The track sprocket of a rover should turn at 70 rpm. Its motor turns at 140 rpm and has a 30-tooth pulley with flanges for a round-tooth belt, 5 mm pitch and 15 mm wide. Design the driven pulley. Four are needed a year.

- It sits on a hub with a 44.96 mm spigot, 16 mm long, against a 66 mm shoulder. The shoulder has four M4 threads for it on a 56 mm circle, usable to 8 mm deep.
- Measured from the shoulder, the belt's middle runs at 10 mm.
- Another pulley, 136 mm across, turns separately from 22 mm on. Its 40 mm hub reaches in to 17 mm. Nothing may touch it, screw heads included.
- Peak torque 15 N m, a belt pull of 314 N.

Half the motor's speed means 60 teeth. That is a stock size, so the blank is toothed aluminium pulley bar, and the work left is boring, parting off and drilling. No teeth have to be cut for four pieces.

The pulley is 20 mm wide, which gives the 15 mm belt 2.5 mm each side and leaves 2 mm to the neighbour. It has no flanges, because those on the motor's pulley guide the belt.

From the open side an 80 mm recess, 12 mm deep, leaves an 8 mm web at the shoulder. M4 x 16 screws then enter the hub by 8 mm, and their heads lie sunk in the recess, clear of the other pulley. The rim keeps 5 mm under the tooth grooves. The 45 mm bore centres on the spigot, and four screws at 28 mm radius share the peak torque at 134 N each. The belt is the weaker link: the peak's 314 N is 16% over the 270 N that it works at, so the peak may only come in short bursts, and a lasting load must stay under 12.9 N m at this pulley.

The model, in build123d:

```python
"""Track pulley. z runs from the open side to the hub's shoulder, which lies at z = 20."""

from collections import namedtuple
from math import asin, cos, degrees, pi, radians, sin
from build123d import *

EDGE = 0.5  # lead-in chamfer
Belt = namedtuple("Belt", "pitch width back land tooth groove")
HTD_5M = Belt(5, 15, 1.2, 0.6, ((0.7, 1.9), (1.5, 0)), (1.5, 2.2, 6))  # works at 270 N; the track's rated torque pulls 176 N
BeltDrive = namedtuple("BeltDrive", "belt large small teeth angle")
TRACK_DRIVE = BeltDrive(HTD_5M, 60, 30, 134, 120)
PULLEY_W = 20
PULLEY_RECESS = 80
BOLT_CIRCLE = 56
SPIGOT_D = 45
WEB_T = 8  # at the shoulder
CLEAR = {3: 3.4, 4: 4.5, 5: 5.5, 6: 6.6}
UP = (Align.CENTER, Align.CENTER, Align.MIN)


def ring(diameter, count, start=0, centre=(0, 0)):
    """The points of a bolt circle."""
    angles = [radians(start + 360 * k / count) for k in range(count)]
    return [(centre[0] + diameter / 2 * cos(a), centre[1] + diameter / 2 * sin(a)) for a in angles]


def hull(circles):
    """The face inside a band drawn anticlockwise round circles (centre, radius)."""
    normals = []
    for (a, ra), (b, rb) in zip(circles, circles[1:] + circles[:1]):
        step = Vector(b) - Vector(a)
        normals.append(step.normalized().rotate(Axis.Z, degrees(asin((ra - rb) / step.length)) - 90))
    edges = []
    for k, (centre, r) in enumerate(circles):
        after, r_after = circles[(k + 1) % len(circles)]
        start, end = Vector(centre) + normals[k - 1] * r, Vector(centre) + normals[k] * r
        edges.append(Edge.make_tangent_arc(start, normals[k - 1].rotate(Axis.Z, 90), end))
        edges.append(Edge.make_line(end, Vector(after) + normals[k] * r_after))
    return Face(Wire(edges))


def rim_d(belt, teeth):
    return round(teeth * belt.pitch / pi - 2 * belt.land, 1)


def groove_way(belt, teeth, beyond):
    """The middle of the round bottom of the groove on +x, and the two points that a circle of its size reaches along the flanks."""
    radius, depth, flank = belt.groove
    bottom = (rim_d(belt, teeth) / 2 - depth + radius, 0)
    return [bottom, *[ring(2 * beyond, 1, way * flank, bottom)[0] for way in (-1, 1)]]


def toothed_rim(belt, teeth):
    """The section of an HTD pulley."""
    radius, depth, _ = belt.groove
    groove = hull([(at, radius) for at in groove_way(belt, teeth, depth)])
    with BuildSketch() as rim:
        Circle(rim_d(belt, teeth) / 2)
        with PolarLocations(0, teeth):
            add(groove, mode=Mode.SUBTRACT)
    return rim.sketch


def boss(diameter, start, end, mode=Mode.ADD):
    with Locations((0, 0, start)):
        Cylinder(diameter / 2, end - start, align=UP, mode=mode)


def bore(diameter, start, end):
    boss(diameter, start, end, Mode.SUBTRACT)


def rims(part, *circles):
    """The round edges (diameter, z) about the piece's axis."""
    return [edge for edge in part.edges().filter_by(GeomType.CIRCLE) for d, z in circles
            if abs(edge.radius - d / 2) < 1e-3 and (edge.arc_center - Vector(0, 0, z)).length < 1e-3]


rim = toothed_rim(HTD_5M, TRACK_DRIVE.large)
with BuildPart() as part:
    extrude(rim, amount=PULLEY_W)
    bore(PULLEY_RECESS, 0, PULLEY_W - WEB_T)
    bore(SPIGOT_D, 0, PULLEY_W)
    chamfer(rims(part, (SPIGOT_D, PULLEY_W)), EDGE)
    with PolarLocations(BOLT_CIRCLE / 2, 4, 45):
        Hole(CLEAR[4] / 2)

result = part.part
```
